At the end of a tube cutter's carriage deck a block carries three things over the rail: a bar with the crash buffer, a distance switch and the end of a sheet guard. From the point of the 30 mm thick deck's lower edge that lies over the rail's centre, the 40 mm round bar lies on an axis 20 mm up and pushes with 27 kN at most, the M12 x 1 switch looks the same way and has its 17 mm hexagon and plug behind the block, above the deck, and the guard's top sheet lies 70 mm up between walls 134 mm apart. The rail runs 22 mm below the deck, the hall is dusty, and 160 are needed a year.

The buffer's 27 kN sets the layout. Its axis lies within the deck's thickness, so a solid block on the deck's end face passes the force straight on: over the bar's 1,257 mm² it is 21 MPa. I saw the block from S235 bar, 40 x 110 x 70 mm, and weld it on with its underside level with the deck's, clear of the rail.

At 110 mm wide it leaves 12 mm to each wall of the guard. Its top is the guard's seat, with two M6 threads 70 mm apart and 18 mm deep.

The switch's M12 x 1 thread goes through 38 mm to one side and 41 mm up. There it clears the bar, and its hexagon, 11 mm above the deck at its centre, still turns. It also passes 5 mm below the end of the nearer M6 hole. The hexagon's corners pass only 1.2 mm above the deck, so the weld along the deck's top stops 15 mm short of the switch's axis.

The part in CadQuery (millimetres):

```python
"""Rear guard block. X points away from the deck's end face and Z up; the origin lies over the rail's centre in the block's top, 70 above the deck's lower edge."""

import cadquery as cq

GUARD_BLOCK, GUARD_BLOCK_H, GUARD_SCREWS = (40, 110), 70, [(20, -35), (20, 35)]
TRAVEL_SWITCH_AT = (38, -29)
SENSOR_M = 12

result = (
    cq.Workplane("XY", origin=(0, 0, -GUARD_BLOCK_H))
    .box(*GUARD_BLOCK, GUARD_BLOCK_H, centered=(False, True, False))
    .copyWorkplane(cq.Workplane("XY"))
    .pushPoints(GUARD_SCREWS)
    .hole(6, 18)
    .copyWorkplane(cq.Workplane("YZ", origin=(GUARD_BLOCK[0], 0, 0)))
    .pushPoints([TRAVEL_SWITCH_AT])
    .hole(SENSOR_M)
)
```
